Nine of these feet carry the left side of a 30 g walking toy, so 900,000 are needed a year. Three sit on each rotating leg and take turns on the table. Distances are in mm from the leg's axle.

- The leg's spoke ends in a round pin, 2 mm across, from 8.9 to 11.4. A key, 1.2 wide, runs along its side toward the body and reaches 2 from the pin's centre. At 8.9 there is a shoulder.
- With a foot on the ground the axle should ride 13.3 high, and stay level for as long as possible in each step.
- The table is met first by the heel and last by the toe.
- A neighbouring hub passes at 13.8; feet of the next leg run in a plane 6.8 away.
- A child pushes the foot on along the spoke, without glue, and it must not turn or drop off.

To keep the axle level, the sole is an arc of 13.3 mm radius about the axle itself. It also passes the neighbouring hub with 0.5 mm to spare. The foot reaches 7.1 mm forward of the spoke and 2.1 behind, so the body rides level for about a third of each step. At 4 mm wide it stays 2.8 mm clear of the next leg's feet.

A block of about 4.2 × 4 mm takes the spoke. Its socket has four ribs on a 1.8 mm circle, which the 2 mm pin crushes, so small differences in size between mouldings do not spoil the grip. A 1.3 mm slot, open toward the body, receives the key and stops the foot from turning. The socket is 0.15 mm deeper than the pin, so the block seats on the shoulder.

At 900,000 a year a small ABS moulding suits it. Under the toe it is hollowed to a hook, and the sole's edges are rounded.

CAD program (CadQuery, mm):

```python
"""Left foot. The toe points to +x, the sole to +z, and the body lies toward +y; z = 0 is the parting, 10.6 from the leg's axle."""

import math
import cadquery as cq

LEFT = 1
DRAFT = 0.75
LEAD_IN = 0.2
PLAY = 0.15  # room past the pin's end; it also offsets the hook's outline a little
CRUSH = 0.2
CRUSH_RIBS, RIB_ROOM = 5, 0.1  # crush ribs, one of which the key's slot removes, and the pin's play between them
SPOKE_WIDTH = 2
SPOKE_SHOULDER = 8.9
SPOKE_TIP = 11.4
SPOKE_KEY = 1.2
SOLE_R, FOOT_WIDTH, FOOT_PARTING, FOOT_EDGE, FOOT_CORNER = 13.3, 4, 10.6, 0.5, 0.6
HEEL, INSTEP, TOE, TOE_DROP = 2.1, 2.1, 7.1, 0.8  # from the spoke


def socket(peg_d, depth, crush=CRUSH):
    """Sharp ribs that a round peg crushes to fit, with room between them; one lies toward -y."""
    ribs = (
        cq.Workplane()
        .polarArray((peg_d + crush) / 2, -90, 360, CRUSH_RIBS)
        .polygon(4, 2 * crush)
        .extrude(depth)
    )
    across_corners = (peg_d + RIB_ROOM) / math.cos(math.pi / (2 * CRUSH_RIBS))
    return cq.Workplane().polygon(2 * CRUSH_RIBS, across_corners).extrude(depth).cut(ribs)


side = LEFT

underside, land = SPOKE_SHOULDER - FOOT_PARTING, -0.05

plan = cq.Sketch().rect(TOE + HEEL, FOOT_WIDTH).vertices().fillet(FOOT_CORNER).reset()
plan_plane = cq.Workplane("XY", origin=((TOE - HEEL) / 2, 0, 0))

# the sole is an arc about the axle
sole = cq.Workplane("XZ", origin=(0, 0, -FOOT_PARTING)).circle(SOLE_R).extrude(FOOT_WIDTH, both=True)
part = (
    plan_plane.placeSketch(plan)
    .extrude(FOOT_WIDTH, taper=DRAFT)
    .intersect(sole)
    .faces(">Z")
    .edges()
    .fillet(FOOT_EDGE)
)
part = part.union(plan_plane.placeSketch(plan).extrude(underside, taper=DRAFT))

# the hook under the toe
tip, ball, instep = (TOE + PLAY / 3, land), (TOE - TOE_DROP, -TOE_DROP), (INSTEP - FOOT_CORNER - PLAY, land)
hook = (
    cq.Workplane("XZ")
    .polyline([instep, (instep[0], underside), (2 * TOE, underside), (2 * TOE, land), tip])
    .spline([ball, instep], tangents=[(-0.2, -1), (-1, 0)], includeCurrent=True)
    .close()
    .extrude(FOOT_WIDTH, both=True)
)
part = part.cut(hook)

# the block that takes the spoke
block = cq.Sketch().rect(INSTEP + HEEL, FOOT_WIDTH).vertices().fillet(FOOT_CORNER).reset()
part = part.union(
    cq.Workplane("XY", origin=((INSTEP - HEEL) / 2, 0, 0))
    .placeSketch(block)
    .extrude(underside, taper=DRAFT)
)
part = part.faces("<Z").edges().fillet(LEAD_IN)

depth = SPOKE_TIP - SPOKE_SHOULDER + PLAY
key = cq.Workplane().center(0, -FOOT_WIDTH / 2).rect(SPOKE_KEY + RIB_ROOM, FOOT_WIDTH).extrude(depth)
part = part.cut(
    socket(SPOKE_WIDTH, depth)
    .union(key)
    .rotate((0, 0, 0), (0, 0, 1), 90 + 90 * side)
    .translate((0, 0, underside))
)

result = part
```
